- Closes one end of a linear stage's base and backs up its end stop.
- Datum: mid-width; z from the base's underside.
- The base is 178 mm wide, with M8 threads 12 mm deep in its end at y ±46.5, z 10.5.
- A stop block 61 mm wide leans on the inner face. In a crash it pushes the plate's top edge outward with up to 3.5 kN.
- Another axis passes over at z 80. The machine's bed is at z 0.
- 12 mm lifting pins enter at y ±74.5, z 33.
- A transport strap needs an M5 thread at y −79, z 59.
- An optional cover needs M4 threads in the top edge at y ±50.
- 800 a year.

The crash load decides this part. The plate tips about its lower edge at z 1, only 9.5 mm below the M8 screws, so each screw sees 3.5 kN × 70/(2 × 9.5) = 12.9 kN. An 8.8 screw has a proof load of about 21 kN.

Bending is worst at the screw row, where 80 mm of width is left beside the notch and counterbores: 3,500 × 60.5/(80 × 15²/6) = 71 MPa. Aluminium 6061-T6, 15 mm thick, carries that easily.

It is milled from plate and anodised, 178 mm wide and 70 mm high, so it stays off the bed and 9 mm below the axis above. Counterbores 8.5 mm deep hide the M8 heads. The lifting holes are 14 mm wide. A notch of 70 × 34 mm is open at the bottom, and the outer corners are chamfered by 3 mm. The M5 and M4 threads are 8 mm deep.

CAD program (CadQuery, mm):

```python
"""End plate. x = 0 lies on the base's end."""

import math
import cadquery as cq

WIDTH = 178
PITCH = {3: 0.5, 4: 0.7, 5: 0.8, 6: 1, 8: 1.25}
CLEAR = {3: 3.4, 4: 4.5, 5: 5.5, 6: 6.5, 8: 9}
CBORE = {3: 6, 4: 8, 5: 9.5, 6: 11, 8: 14}
RUN_OUT = 2  # pitches drilled beyond a blind thread
PLATE_T, PLATE_H, PLATE_Z, PLATE_CORNER = 15, 70, 1, 3
NOTCH_W, NOTCH_H, NOTCH_R = 70, 34, 3.5
PLATE_SCREW_SPAN, PLATE_SCREW_Z, PLATE_SINK = 93, 10.5, 8.5
LIFT_D, LIFT_SPAN, LIFT_Z = 14, 149, 33
COVER_SPAN, COVER_THREAD = 100, 8  # M4, for the optional cover
LOCK_Y, LOCK_Z, LOCK_THREAD = -79, 59, 8  # M5, for the transport strap, which belongs to the packing and comes off before use


def row(pitch, count):
    return [(i - (count - 1) / 2) * pitch for i in range(count)]


def pair(span):
    return row(span, 2)


def grid(xs, ys):
    return [(x, y) for x in xs for y in ys]


def tap_drill(d):
    return round(d - PITCH[d] + 0.01, 1)


def drilled(d, depth, wide=0, wide_depth=0):
    """The room of a blind hole below z = 0 with its drill point, opened to wide as far as wide_depth."""
    tip = depth + d / 2 / math.tan(math.radians(59))
    mouth = [(wide / 2, 0), (wide / 2, -wide_depth), (d / 2, -wide_depth)] if wide else [(d / 2, 0)]
    return (
        cq.Workplane("XZ")
        .polyline([(0, 0), *mouth, (d / 2, -depth), (0, -tip)])
        .close()
        .revolve(360, (0, 0), (0, 1))
    )


def tapped(d, depth):
    return drilled(tap_drill(d), depth + RUN_OUT * PITCH[d], d, depth)


notch = (
    cq.Workplane("YZ", origin=(0, 0, PLATE_Z))
    .rect(NOTCH_W, 2 * NOTCH_H)
    .extrude(PLATE_T)
    .edges("|X")
    .fillet(NOTCH_R)
)

part = (
    cq.Workplane("YZ", origin=(0, 0, PLATE_Z + PLATE_H / 2))
    .rect(WIDTH, PLATE_H)
    .extrude(PLATE_T)
    .edges("|X")
    .chamfer(PLATE_CORNER)
    .cut(notch)
)

part = (
    part.copyWorkplane(cq.Workplane("YZ", origin=(PLATE_T, 0, 0)))
    .pushPoints(grid(pair(PLATE_SCREW_SPAN), [PLATE_SCREW_Z]))
    .cboreHole(CLEAR[8], CBORE[8], PLATE_SINK)
    .pushPoints(grid(pair(LIFT_SPAN), [LIFT_Z]))
    .hole(LIFT_D)
)

part = part.cut(
    tapped(5, LOCK_THREAD)
    .rotate((0, 0, 0), (0, 1, 0), 90)
    .translate((PLATE_T, LOCK_Y, LOCK_Z))
)
for x, y in grid([PLATE_T / 2], pair(COVER_SPAN)):
    part = part.cut(tapped(4, COVER_THREAD).translate((x, y, PLATE_Z + PLATE_H)))

result = part
```
